- Closes the underside of a hobby servo and is what the servo stands on; it comes off for repair.
- Datum, mm: case centre, z up from the standing plane, y toward the cable.
- Meets the middle case at z 4.5: outline 63×32, ends R31, walls 2 thick.
- Four screws, 2.5×50, heads 4.4×1.8, at 25.4×50.2. Their thread holds from z 46 up, and should engage about 6.
- Motor 24.4 across at y −14.2: back at z 4.7, rear boss and terminals down to z 3.1.
- Rubber grommet in the +y wall: 10.2 wide, z 3.4 to 9.6, reaching 3.7 in from the outside. The cover closes its notch.
- The outline is symmetrical, but the cover must not go on turned round. Between lead and plugs, the space from x 4 to 8 and y 14 to 20 is free up to z 13.
- Load: screw clamping. Dust and oil film.
- 20,000 a year.

A shallow tray in glass-filled nylon, injection moulded, holds its shape under four screws. The floor is 1.6 mm thick, with its underside at z 1.2.

The screw heads need more depth than that floor gives, so a collar round each reaches down to z 0 and doubles as a foot. The heads bear at z 2.2, which puts the tips at 52.2 and engages 6.2 mm of thread.

Lips 1.5 mm high locate the cover inside the walls. They stop short at the grommet, where a wider bay makes room for it. Under the motor a well 0.4 mm deep leaves 0.7 mm below the rear boss.

A post at (6, 17) rises to z 12. Turned round, it meets the motor's back and holds the cover 7.3 mm off there, more than the 6.2 mm of thread. Even if the cover tilts, not all four screws can catch.

The model, in build123d:

```python
"""Bottom cover."""

import math
from collections import namedtuple
from build123d import *

LENGTH = 63
WIDTH = 32
END_R, CORNER_R, EDGE_R = 31, 2.2, 0.9
FOOT_H = 1.2
LOWER_SEAM = 4.5
SEAM_BREAK = 0.25
DRAFT, SHOW_DRAFT = 0.5, 1
WALL = 2
FLOOR = 1.6
LIP_T, LIP_H, LIP_PLAY, LIP_DRAFT = 1.2, 1.5, 0.1, 5
LIP_SIDE, LIP_END = 42, 17  # lengths of the locating lips
BLEND = 0.5
SCREW_PITCH_X, SCREW_PITCH_Y = 25.4, 50.2
SCREW_HEAD_D = 4.4
SCREW_SEAT_Z = 2.2
SCREW_CLEAR_D = 2.8
FOOT_R = 3.2
KEY_POST_AT, KEY_POST_R, KEY_POST_Z = (6, 17), 1, 12
Stage = namedtuple("Stage", "module pinion wheel shift pressure_angle backlash")
STAGE_1 = Stage(0.4, 10, 56, 0.4, 20, 0.08)
STAGE_4 = Stage(1, 10, 24, 0.2, 25, 0.05)


def centre_distance(stage):
    return stage.module * (stage.pinion + stage.wheel) / 2


def run(height, draft=DRAFT):
    """How far a drafted wall leans over that height."""
    return height * math.tan(math.radians(draft))


OUTPUT_Y = 16
CENTRE_Y = OUTPUT_Y - centre_distance(STAGE_4)
MOTOR_Y = CENTRE_Y - centre_distance(STAGE_1)
MOTOR_WELL_D = 22
MOTOR_WELL_DEEP = 0.4
NOTCH_W = 8
GROMMET_LIP = 1.1
ON_FLOOR = (Align.CENTER, Align.CENTER, Align.MIN)
HANGING = (Align.CENTER, Align.CENTER, Align.MAX)
SCREW_SPOTS = [(i * SCREW_PITCH_X / 2, j * SCREW_PITCH_Y / 2) for j in (-1, 1) for i in (-1, 1)]


def level(z):
    return Plane.XY.offset(z)


def upright(x=0, y=0):
    return Axis((x, y, 0), (0, 0, 1))


def profile(points, x=0, y=0):
    """Half section of a round feature about the upright at x, y. A point is (radius, z), or (radius, z, blend) at a rounded corner."""
    with BuildSketch(Plane(origin=(x, y, 0), x_dir=(1, 0, 0), z_dir=(0, -1, 0))) as half:
        with BuildLine():
            Polyline(*[point[:2] for point in points], close=True)
        make_face()
        for radius, z, blend in (point for point in points if len(point) == 3):
            fillet(half.vertices().sort_by_distance((radius, z))[0], blend)
    return half.sketch


def drafted(section, start, end, angle=DRAFT):
    """The section, raised or sunk from z = start to z = end, its walls leaning in by angle."""
    way, prisms = math.copysign(1, end - start), []
    for face in section.faces():
        with BuildPart() as prism:
            extrude(level(start) * face, abs(end - start), dir=(0, 0, way))
            draft([f for f in prism.faces() if abs(f.normal_at().Z) < 0.5], Plane((0, 0, start), z_dir=(0, 0, way)), angle)
        prisms.append(prism.part)
    return prisms


def hollow(section, start, end, angle=DRAFT):
    """A drafted room that is open at z = start, and blends into its floor at z = end."""
    with BuildPart() as room:
        add(drafted(section, start, end, angle))
        fillet(room.faces().sort_by(Axis.Z)[-1 if end > start else 0].edges(), BLEND)
    return room.part


def plan(inset=0):
    """The case seen from above, drawn in by inset."""
    with BuildSketch() as outline:
        half, centre = WIDTH / 2 - inset, LENGTH / 2 - END_R
        corner = centre + math.sqrt((END_R - inset) ** 2 - half**2)
        with BuildLine():
            for end in (-1, 1):
                ThreePointArc((end * half, end * corner), (0, end * (LENGTH / 2 - inset)), (-end * half, end * corner))
                Line((end * half, -corner), (end * half, corner))
        make_face()
        fillet(outline.vertices(), max(CORNER_R - inset, 0.6))
    return outline.sketch


def room_plan(inset, boss_r):
    """The room inside the walls, which leaves a screw boss standing in each corner."""
    with BuildSketch() as room:
        add(plan(inset))
        with Locations(*SCREW_SPOTS):
            Circle(boss_r, mode=Mode.SUBTRACT)
        fillet(room.vertices(), 2 * BLEND)
    return room.sketch


def lip_plan(inset):
    """Four locating lips that enter the walls of the next part of the case."""
    with BuildSketch() as lips:
        Rectangle(WIDTH, LIP_SIDE)
        Rectangle(LIP_END, LENGTH)
        add(plan(inset), mode=Mode.INTERSECT)
        add(plan(inset + LIP_T), mode=Mode.SUBTRACT)
    return lips.sketch


floor_z, lip_inset, grommet_gap = FOOT_H + FLOOR, WALL + LIP_PLAY, NOTCH_W + 2 * GROMMET_LIP + 1
with BuildPart() as cover:
    add(drafted(plan(), LOWER_SEAM, FOOT_H, SHOW_DRAFT))
    fillet(cover.faces().sort_by(Axis.Z)[0].edges(), EDGE_R)
    chamfer(cover.faces().sort_by(Axis.Z)[-1].edges(), SEAM_BREAK)

    # A collar round each screw head, on which the servo stands
    for x, y in SCREW_SPOTS:
        revolve(profile([(0, 0), (FOOT_R - 0.1, 0, BLEND), (FOOT_R, floor_z), (0, floor_z)], x, y), upright(x, y))

    # Tray and lips, set back round the grommet
    add(hollow(room_plan(lip_inset + LIP_T, FOOT_R), LOWER_SEAM, floor_z, SHOW_DRAFT), mode=Mode.SUBTRACT)
    with BuildSketch(mode=Mode.PRIVATE) as bay:
        add(plan(WALL))
        with Locations((0, LENGTH / 2)):
            Rectangle(grommet_gap, LENGTH / 2, mode=Mode.INTERSECT)
        fillet(bay.vertices(), 1.4 * BLEND)
    add(hollow(bay.sketch, LOWER_SEAM, floor_z, SHOW_DRAFT), mode=Mode.SUBTRACT)
    with BuildSketch(mode=Mode.PRIVATE) as lips:
        add(lip_plan(lip_inset))
        with Locations((0, LENGTH / 2)):
            Rectangle(grommet_gap, LENGTH / 2, mode=Mode.SUBTRACT)
    add(drafted(lips.sketch, LOWER_SEAM, LOWER_SEAM + LIP_H, LIP_DRAFT))

    # A shallow well clears the motor's rear boss and terminals
    with Locations((0, MOTOR_Y, floor_z)):
        Cone(MOTOR_WELL_D / 2 - 3 * MOTOR_WELL_DEEP, MOTOR_WELL_D / 2, MOTOR_WELL_DEEP, align=HANGING, mode=Mode.SUBTRACT)

    # Key post: the wrong way round it meets the motor, and holds the cover further off than the screws reach
    with Locations((*KEY_POST_AT, floor_z)):
        Cone(KEY_POST_R + run(KEY_POST_Z - floor_z, SHOW_DRAFT), KEY_POST_R, KEY_POST_Z - floor_z, align=ON_FLOOR)

    head_r, clear_r = SCREW_HEAD_D / 2 + 0.15, SCREW_CLEAR_D / 2
    for x, y in SCREW_SPOTS:
        revolve(profile([(0, 0), (head_r, 0), (head_r - 0.05, SCREW_SEAT_Z), (clear_r + 0.05, SCREW_SEAT_Z), (clear_r, LOWER_SEAM), (0, LOWER_SEAM)], x, y),
                upright(x, y), mode=Mode.SUBTRACT)

result = cover.part
```
